Rain must not follow the cables into the autopilot's box. The front wall has one window for five plugs; we need something soft that closes it round them. 300 a year.

Datum: the box's centre line and the top face of the circuit board. The window is 50 mm wide and reaches from 0.5 mm below the datum to 7.5 mm above it. Between the wall's inside and the board's edge there is about 1.8 mm.

The plug housings stand on the board's top face. Centre, width and height in mm:
- −19.5: 7.8 × 5
- −9: 9.8 × 5
- 0.5: 5.8 × 5
- 8.75: 7.3 × 6.5
- 19.5: 7.8 × 5

A roof above the window keeps off direct rain, so only splashes arrive. Crews pull the plugs whenever they change an airframe, and the seal stays in the box.

Splashes without pressure need only a soft lip, so a flat piece of closed-cell sponge does it; open cells would soak up water and hold it against the plugs.

It is 1.5 mm thick, which fits the 1.8 mm between wall and board. At 54 × 14 mm it overlaps the window by 2 mm at the ends and 3 mm above and below. That rim is glued to the inside of the wall, so pulling a plug outward presses the seal against the wall and doesn't peel it.

Each plug has its own hole, 0.3 mm smaller than its housing on each side, so 0.6 mm less in width and in height. A hole of the housing's own size would give the sponge no squeeze: cut 0.2 mm too wide, it would already leave a gap for splashes. The narrowest strip between two holes is 2.3 mm, about one and a half times the sheet's thickness, so it survives plugging.

The outline is flat, so it is cut from sheet along a programmed path and needs no tool. If a plug changes, only the path changes.

The model, in build123d:

```python
"""Plug seal. Closed-cell sponge behind the window; each plug pushes through its own hole."""

from build123d import *

PLUG_WINDOW, PLUG_SEAL_THICK = (50, 8), 1.5
PLUGS = [(-19.5, 7.8, 5), (-9, 9.8, 5), (0.5, 5.8, 5), (8.75, 7.3, 6.5), (19.5, 7.8, 5)]  # JST PH and XH housings: x, width, height
PLUG_SQUEEZE = 0.3  # each hole is smaller than its housing by this much a side


def plug_seal_outline():
    with BuildSketch() as outline:
        with Locations((0, PLUG_WINDOW[1] / 2 - 0.5)):
            RectangleRounded(PLUG_WINDOW[0] + 4, PLUG_WINDOW[1] + 6, 1)
        for x, wide, high in PLUGS:
            with Locations((x, PLUG_SQUEEZE)):
                RectangleRounded(wide - 2 * PLUG_SQUEEZE, high - 2 * PLUG_SQUEEZE, 0.5, align=(Align.CENTER, Align.MIN), mode=Mode.SUBTRACT)
    return outline.sketch.face()


with BuildPart() as seal:
    extrude(plug_seal_outline(), PLUG_SEAL_THICK)

result = seal.part
```
